- Anchors one end of a moving cable loop inside a robot's waist.
- Grips a split rubber bush, 36 mm wide, 32.6 mm high and 16 mm long between its lips, which needs about 0.6 mm of squeeze in height.
- Datum: the middle of a flat pad under the bush. Two M5 threads lie 45.5 mm apart, across the cable.
- The pad sits in a ring-shaped trough between radii of 115.2 and 175 mm, with its middle at 145 mm.
- Pull from the loop: a few newtons, reversed at each swing of the waist.
- The cable must not creep through over years of cycling.
- Dry, some dust.
- Two per robot, 1,200 a year.

Width decides this part. The trough is 59.8 mm wide and the bush takes 36. A bent strap with M5 heads beside its legs needs at least 36 + 2 × 8.5 = 53 mm, plus its own thickness and bends, which leaves hardly any play.

I run the screws down through the legs instead. The clamp is a stirrup cut by laser from 15.88 mm S235 plate, 55 mm wide and 38 high. That leaves about 2 mm to each wall of the trough.

The opening is 36 × 32 mm, so the bush is squeezed by 0.6 mm when the legs reach the pad. The thickness matches the bush between its lips. Each leg is 9.5 mm wide, with a 5.5 mm hole drilled along its middle and 2 mm of steel left on either side. The inner corners have a 2 mm radius, and zinc plating keeps rust off.

The two outer corners have a radius of only 0.5 mm, for the sake of the screws. The flat on top ends 27 mm from the middle, just as far out as the 8.5 mm screw head reaches. With a radius of 2 mm it would end at 25.5 mm, right at the edge of the hole. The head's outer side would then hang free by up to 1.5 mm, which bends the screw as it is tightened.

The part in CadQuery (millimetres):

```python
"""Loop clamp, drawn flat as it is cut: y points up from the pad, the cable runs along z, and the middle of the pad is at (0, 0, 7.94)."""

import cadquery as cq

CLEAR_DRILL = {3: 3.4, 4: 4.5, 5: 5.5, 6: 6.6, 8: 9, 10: 11, 12: 13.5}

SADDLE_SPAN = 36
SADDLE_RISE = 32
STIRRUP, STIRRUP_T, STIRRUP_SCREWS, STIRRUP_R = (55, 38), 15.88, 45.5, 2  # a clamp that is narrow enough for the trough of the J1 loop
STIRRUP_EDGE = 0.5  # radius of the outer corners, at most: the flat between them carries the screw heads to their rims
STIRRUP_HOLES = ((-STIRRUP_SCREWS / 2, 0), (STIRRUP_SCREWS / 2, 0))

saddle = (
    cq.Workplane("XY")
    .box(SADDLE_SPAN, SADDLE_RISE, STIRRUP_T, centered=(True, False, False))
    .edges("|Z and >Y")
    .fillet(STIRRUP_R)
)

stirrup = (
    cq.Workplane("XY")
    .box(*STIRRUP, STIRRUP_T, centered=(True, False, False))
    .edges("|Z and >Y")
    .fillet(STIRRUP_EDGE)
    .cut(saddle)
    .faces(">Y")
    .workplane(centerOption="CenterOfMass")
    .pushPoints(STIRRUP_HOLES)
    .hole(CLEAR_DRILL[5])
)

result = stirrup
```
